On a roller conveyor a pop-up stop holds back the next flight case. Its aluminium plate would mark the case, so the plate needs a facing.

- Plate: a flat upright face, 356 wide and 57 high, with its top edge 5 below the rollers when the stop is down. Nothing may stand above that edge.
- Case: up to 35 kg at 0.3 m/s. It strikes with the flat lower part of its end panel, which is wider than the plate.
- The facing must not mark the panel, and it must stay on through a blow every minute.
- Dry hall with wood and aluminium dust, some oil from air tools.
- 30 a year.

The blow is 0.5 × 35 × 0.3² = 1.6 J, once a minute. A plain sheet of nitrile rubber, 8 thick, bears that and the traces of oil. But the pad is now specified in black, and that misses the need: the usual black sheet is filled with carbon, and would leave streaks on the panel as the stop sinks along it. The specification must change to a white or light non-marking grade. A moulded buffer would need a tool for 30 pieces a year; a laser cuts this one straight from sheet, and it is glued over its whole back.

It measures 344 × 53. This leaves 2 of the plate free above and below and 6 at each side, so that no edge of rubber hangs over where a case could peel it off. The corners are rounded to 5 for the same reason.

The large area keeps the pressure low, but it also makes the pad stiff. Glued behind and gripped by the panel in front, the rubber can bulge only at its edges, and its face has 2.9 times their area. That raises a modulus near 5 MPa to about 50 MPa. The pad then yields less than 0.2 mm and passes about 19 kN if the case is rigid, which is 1 MPa on the panel. So it guards the panel's surface, but hardly softens the blow. In practice the panel gives too. How hard the blow really is must be tested.

The part in build123d (millimetres):

```python
"""Stop pad."""

from functools import cache
from build123d import *

WAY = {"X": (1, 0, 0), "Y": (0, 1, 0), "Z": (0, 0, 1), "-X": (-1, 0, 0), "-Y": (0, -1, 0), "-Z": (0, 0, -1)}


def level(axis, height):
    """The sketch plane across an axis."""
    return {"X": Plane.YZ.offset(height), "Y": Plane.XZ.offset(-height), "Z": Plane.XY.offset(height)}[axis]


def outline(points, r=0):
    """A polygon as a sketch, its corners rounded by r."""
    if sum(p[0] * q[1] - q[0] * p[1] for p, q in zip(points, points[1:] + points[:1])) < 0:
        points = points[::-1]
    with BuildSketch() as shape:
        Polygon(*points, align=None)
        if r:
            fillet(shape.vertices(), r)
    return shape.sketch


def pad(axis, sketch, start, end, mode=Mode.ADD):
    """Extrudes a sketch along an axis."""
    extrude(level(axis, start) * sketch, end - start, dir=WAY[axis], mode=mode)


def block(x0, x1, y0, y1, z0, z1, r=0, axis="Z", mode=Mode.ADD):
    """A box whose edges along the axis are rounded by r."""
    (u0, u1), (v0, v1), span = {"Z": ((x0, x1), (y0, y1), (z0, z1)), "Y": ((x0, x1), (z0, z1), (y0, y1)), "X": ((y0, y1), (z0, z1), (x0, x1))}[axis]
    pad(axis, outline([(u0, v0), (u1, v0), (u1, v1), (u0, v1)], r), *span, mode)


STOP_BAR, STOP_BAR_LOW, STOP_BAR_THICK, STOP_TOP = (100, 360), 926, 12, 995
STOP_FACE = -STOP_BAR[0] / 2
STOP_PAD = 8


@cache
def make_stop_pad():
    """Cushions the case. Drawn in its place on the raised stop: z is up from the floor, x runs along the line from the stop's middle, and the case comes from -X."""
    half = STOP_BAR[1] / 2 - 8
    with BuildPart() as cushion:
        block(STOP_FACE - STOP_PAD, STOP_FACE, -half, half, STOP_BAR_LOW + STOP_BAR_THICK + 2, STOP_TOP - 2, 5, "X")
    return cushion.part


result = make_stop_pad()
```
